This is the last gear of a main joint in a welding robot, and it turns the joint's hollow shaft. Heights count from the shaft's collar face, 88 mm across. The mating pinion has 17 teeth of module 2.5, stands 128.75 mm away and runs from -2 to 30 mm; another gear passes over at 32 mm. Eccentric bushes round the pinion's bearings are turned at assembly to close the mesh, to 0.01 mm of play at its tightest place. The shaft's centring seat measures 49.99 mm. On a 64 mm circle lie four 8 mm spring pins, 90 degrees apart and standing 6.5 mm out of the collar, and eight M8 screws, 45 degrees apart, the first 22.5 degrees from a pin; bonded washers under their heads and flange sealant between wheel and collar keep the oil in. The joint takes 455 Nm rated and 910 Nm at peak, both ways, and its play shows at a welding wire 1.4 m out. The wheel runs in oil, while the pins' far ends are dry. We need 3,000 a year.

The centre distance leaves 86 teeth. At peak they carry 910 / 0.1075 = 8.5 kN, or 302 N per mm over a 28 mm face, so I choose 16MnCr5, forged, turned, hobbed and case hardened. Hardening distorts the teeth, and that would show as play at the wire. Flanks, bore and seating face are therefore ground together; the 50 mm bore then centres the teeth on the shaft's seat.

Only the rim needs the full width. A recess 186 mm across leaves a 12 mm web and takes out 3.2 kg, with 11 mm of rim under the tooth roots. The eight screws pass through 8.4 mm holes in the web. The four pin holes are blind, 7.2 mm deep, so no oil can run out along the slotted pins; 4.8 mm of web stays behind them.

The model, in CadQuery:

```python
"""Output wheel. Its seating face lies at z = 4, so heights here are 4 mm more than those from the collar face."""

import math
import cadquery as cq


def polar(radius, angle):
    return radius * math.cos(math.radians(angle)), radius * math.sin(math.radians(angle))


def bolt_circle(diameter, count, start=0):
    return [polar(diameter / 2, start + 360 * k / count) for k in range(count)]


LEAD_IN = 0.5
BACKLASH = {2.5: 0.06, 1.5: 0.05, 1.25: 0.08, 1: 0.07}  # play of a mesh by module, with the eccentric bushes as drawn; each gear's teeth are thinned by half of it
SLOW_MODULE, SLOW_TEETH, SLOW_FACE = 2.5, 86, (4, 32)
WHEEL_WEB = 16
WHEEL_RECESS = 186
WHEEL_BORE = 50
OUTPUT_BOLTS, DRIVE_PINS = bolt_circle(64, 8, 22.5), bolt_circle(64, 4)  # the four spring pins alone bear the peak torque, and give to their holes' errors
PIN_IN_WHEEL = 6.5


def teeth(plane, module, count):
    """A spur gear's outline, 20 degree involute, with a tooth on +X."""
    pitch, pressure = module * count / 2, math.radians(20)
    base, tip, root = pitch * math.cos(pressure), pitch + module, pitch - 1.25 * module
    middle = (root + tip) / 2
    thick = module * math.pi / 2 - BACKLASH[module] / 2

    def half(r):
        roll = math.acos(min(base / r, 1))
        return math.degrees(thick / 2 / pitch + math.tan(pressure) - pressure - math.tan(roll) + roll)

    outline = plane.moveTo(*polar(root, -half(root)))
    for k in range(count):
        a = 360 * k / count
        outline = (
            outline
            .threePointArc(polar(middle, a - half(middle)), polar(tip, a - half(tip)))
            .threePointArc(polar(tip, a), polar(tip, a + half(tip)))
            .threePointArc(polar(middle, a + half(middle)), polar(root, a + half(root)))
            .threePointArc(polar(root, a + 180 / count), polar(root, a + 360 / count - half(root)))
        )
    return outline.close()


bottom, top = SLOW_FACE
seat = cq.Workplane("XY", origin=(0, 0, bottom))

wheel = teeth(seat, SLOW_MODULE, SLOW_TEETH).extrude(top - bottom)

# A stepped bore with lead-ins
recess_r, bore_r = WHEEL_RECESS / 2, WHEEL_BORE / 2
bore = (
    cq.Workplane("XZ")
    .polyline([
        (0, top),
        (recess_r + LEAD_IN, top),
        (recess_r, top - LEAD_IN),
        (recess_r, WHEEL_WEB),
        (bore_r + LEAD_IN, WHEEL_WEB),
        (bore_r, WHEEL_WEB - LEAD_IN),
        (bore_r, bottom + LEAD_IN),
        (bore_r + LEAD_IN, bottom),
        (0, bottom),
    ])
    .close()
    .revolve(360, (0, 0), (0, 1))
)
wheel = wheel.cut(bore)

wheel = wheel.cut(seat.pushPoints(OUTPUT_BOLTS).circle(8.4 / 2).extrude(top - bottom))
wheel = wheel.cut(seat.pushPoints(DRIVE_PINS).circle(8 / 2).extrude(PIN_IN_WHEEL + 0.7))  # blind, so that no oil runs out through the pins

result = wheel
```
